Holds a forward-looking infrared sensor on the flat chassis plate of a classroom robot. Heights are from the plate's top, and distances back from the plane on which the sensor's front nut bears.
- Sensor: M18 threaded barrel, axis level at 20.3 mm height, clamped by its own two nuts, 23.5 mm over the corners.
- Plate: two M3 screws, 9.8 mm either side of the centre line, 8.3 mm back; heads 5.6 mm across.
- A flat bundle of ten wires, 13 mm wide, runs front to back along the centre line, up to 5 mm high.
- Pupils push on the sensor from ahead with up to 5 N.
- Indoors; 600 a year, with no money for a mould.

With wires on the centre line and screws on both sides, the bracket becomes an upright on two separate feet. One flat blank of 2 mm clear acrylic is laser cut, and both feet are bent hot over one form, so they stay level with each other. The inner bend radius is 2 mm.

The upright is 26 mm wide with a round top, so the nuts bear fully around the 18.3 mm hole. A gap 13.2 mm wide and 6.5 mm high lets the wires through and carries on between the feet. Each foot is 6.4 mm wide and 13.5 mm long, enough for the screw head.

The push bends the feet most at the screw holes, where 2 × 3.2 mm of width is left: 5 × 20.3 / 4.27 = 24 MPa, about a third of what acrylic bears. A push at the barrel's top edge raises this to 34 MPa, about half, so it should be tested.

CAD program (FreeCAD, mm):

```python
"""Sensor bracket. z = 0 is the plate's top, y = 0 the front face; the feet point to +y."""

import math

import FreeCAD as App
import Part
from FreeCAD import Vector

SIDES = (1, -1)  # left, right
M2 = (2, 0.4, 4, 1.6, 4, 1.6)
M3_HOLE = 3.2
M2_NUT_H = M2[5]
WIRE_D = 1.3
WIRE_BEND = 3 * WIRE_D
TYRE_D = 37
AXLE_Z = TYRE_D / 2
CAN_D = 16
PLATE_T = 3
SEAT_SINK = 0.8  # the robot's motors lie this deep in the chassis plate
PLATE_TOP = AXLE_Z - CAN_D / 2 + SEAT_SINK
PLATE_Z = PLATE_TOP - PLATE_T
BRACKET_Y, BRACKET_T, BRACKET_W, BRACKET_R, BRACKET_HOLE = -186.5, 2, 26, 2, 18.3
BRACKET_FOOT_L, BRACKET_GAP, BRACKET_GAP_H, BRACKET_CORNER = 13.5, 13.2, 6.5, 1.5
BRACKET_SCREW_X = 9.8
BRACKET_SCREW_Y = -178.2
PLUG_H = 12
HEADER_BAR = 1
ARRAY_TOP = PLATE_Z - 2 * M2_NUT_H
JUMPER_TOP = ARRAY_TOP + HEADER_BAR + PLUG_H
BARREL_D = 18
SENSOR_Z = round(JUMPER_TOP + WIRE_BEND + WIRE_D / 2 + BARREL_D / 2, 1)  # high enough for the ribbon to bend under the barrel


def mirrored(points):
    return [(side * x, y) for x, y in points for side in SIDES]


BRACKET_SCREWS = mirrored([(BRACKET_SCREW_X, BRACKET_SCREW_Y)])

high = SENSOR_Z - PLATE_TOP

# bent sheet, wider and higher than the bracket
bend = BRACKET_R + BRACKET_T  # the centre of both bend radii is at y = z = bend
top = high + BRACKET_W
inner = bend - BRACKET_R * math.sqrt(0.5)
outer = bend - bend * math.sqrt(0.5)
x0 = -BRACKET_W
foot = Part.makePolygon([
    Vector(x0, bend, 0),
    Vector(x0, BRACKET_FOOT_L, 0),
    Vector(x0, BRACKET_FOOT_L, BRACKET_T),
    Vector(x0, bend, BRACKET_T),
])
inner_bend = Part.Arc(Vector(x0, bend, BRACKET_T), Vector(x0, inner, inner), Vector(x0, BRACKET_T, bend)).toShape()
wall = Part.makePolygon([
    Vector(x0, BRACKET_T, bend),
    Vector(x0, BRACKET_T, top),
    Vector(x0, 0, top),
    Vector(x0, 0, bend),
])
outer_bend = Part.Arc(Vector(x0, 0, bend), Vector(x0, outer, outer), Vector(x0, bend, 0)).toShape()
sheet = Part.Face(Part.Wire([foot, inner_bend, wall, outer_bend])).extrude(Vector(2 * BRACKET_W, 0, 0))

# front outline, reaching past the sheet at the front, back and bottom
y0 = -BRACKET_T
depth = BRACKET_FOOT_L + 2 * BRACKET_T
sides = Part.makePolygon([
    Vector(-BRACKET_W / 2, y0, high),
    Vector(-BRACKET_W / 2, y0, -BRACKET_T),
    Vector(BRACKET_W / 2, y0, -BRACKET_T),
    Vector(BRACKET_W / 2, y0, high),
])
head = Part.Arc(
    Vector(BRACKET_W / 2, y0, high),
    Vector(0, y0, high + BRACKET_W / 2),
    Vector(-BRACKET_W / 2, y0, high),
).toShape()
outline = Part.Face(Part.Wire([sides, head])).extrude(Vector(0, depth, 0))
bracket = sheet.common(outline)

barrel_hole = Part.makeCylinder(BRACKET_HOLE / 2, depth, Vector(0, y0, high), Vector(0, 1, 0))
gap = Part.makeBox(BRACKET_GAP, depth, 2 * BRACKET_GAP_H, Vector(-BRACKET_GAP / 2, y0, -BRACKET_GAP_H))
gap = gap.makeFillet(BRACKET_CORNER, [e for e in gap.Edges if e.BoundBox.YLength > 1])  # way for the ribbon
bracket = bracket.cut(barrel_hole).cut(gap).removeSplitter()

# upright edges at the ends of the feet
corners = [
    e for e in bracket.Edges
    if e.CenterOfMass.y > BRACKET_FOOT_L - 0.01 and e.BoundBox.ZLength > BRACKET_T / 2
]
bracket = bracket.makeFillet(BRACKET_CORNER, corners)

for x, y in BRACKET_SCREWS:
    bracket = bracket.cut(Part.makeCylinder(M3_HOLE / 2, BRACKET_T, Vector(x, y - BRACKET_Y, 0)))

result = bracket
Part.show(result)
```
